A wire feeder of about 6 kg rides on a robot's elbow, beside the only seat that is free for it. Take the middle of that seat as datum, with x forward and y left: it offers M6 threads at x ±36, y ±14, and supports the part out to y 27. The feeder stands higher, on a spacer, with its centre of mass about 85 above the seat, and is held by four M6 screws from above at x −94 and −4, y 34 and 118. A cable clamp needs an M6 thread at x −58, y −14, and a control cable with its plug rises at x −126, y 110. Allow for three times the feeder's weight when the arm brakes. The surroundings are dusty, with spatter. Yearly quantity: 1,500.

Seat and feeder lie parallel, so a flat plate joins them without a bend. It is S235, cut by laser and powder-coated. The thickness comes from the threads: at 6 mm, the feeder's M6 screws and the clamp's screw hold in the plate itself with one diameter of thread, and no nuts are needed.

Strength then follows easily. The feeder's centre hangs 49 beyond the seat's edge, so braking a downward move gives 3 x 6 x 9.81 x 0.049 = 8.7 N m. Braking a sideways swing gives more, as the centre stands 85 above the seat: 3 x 6 x 9.81 x 0.085 = 15.0 N m, to which the feeder's own weight adds 6 x 9.81 x 0.049 = 2.9 N m. Even if only the 72 mm between the seat's screws carried these 17.9 N m, that would be 41 MPa, and S235 yields at 235 MPa. Four 6.6 holes take the seat's screws. A 34 x 32 window lets the control cable rise with its plug on. The corners are cut off where the plate carries nothing, which saves weight on the moving elbow.

The part in CadQuery (millimetres):

```python
"""Feeder bracket. The middle of the seat, the brief's datum, lies at (2, -54, 78) here."""

import cadquery as cq

CLEAR = {3: 3.4, 4: 4.5, 5: 5.5, 6: 6.6, 8: 9, 10: 11, 12: 13.5}

FEEDER_SEAT = 78
FEEDER_SEAT_SCREWS = [(x, y) for x in (-34, 38) for y in (-68, -40)]
DRIVE_SCREWS = [(x, y) for x in (-92, -2) for y in (-20, 64)]
FEEDER_CLAMP_SCREW = (-56, -68)
t = 6

PORT_WINDOW = (
    cq.Workplane("XY", origin=(-124, 56, FEEDER_SEAT))
    .rect(34, 32)
    .extrude(t)
    .edges("|Z")
    .fillet(6)
)

piece = (
    cq.Workplane("XY", origin=(0, 0, FEEDER_SEAT))
    .polyline([(-150, -34), (-68, -80), (47, -80), (47, -28), (16, 82), (-150, 82)])
    .close()
    .extrude(t)
    .edges("|Z and (not >X)")
    .fillet(8)
    .edges("|Z and >X")
    .fillet(6)
    .cut(PORT_WINDOW)
)

piece = (
    piece.faces(">Z")
    .workplane(origin=(0, 0, 0))
    .pushPoints(FEEDER_SEAT_SCREWS)
    .hole(CLEAR[6])
    .faces(">Z")
    .workplane(origin=(0, 0, 0))
    .pushPoints(DRIVE_SCREWS + [FEEDER_CLAMP_SCREW])
    .hole(6)
)

result = piece
```
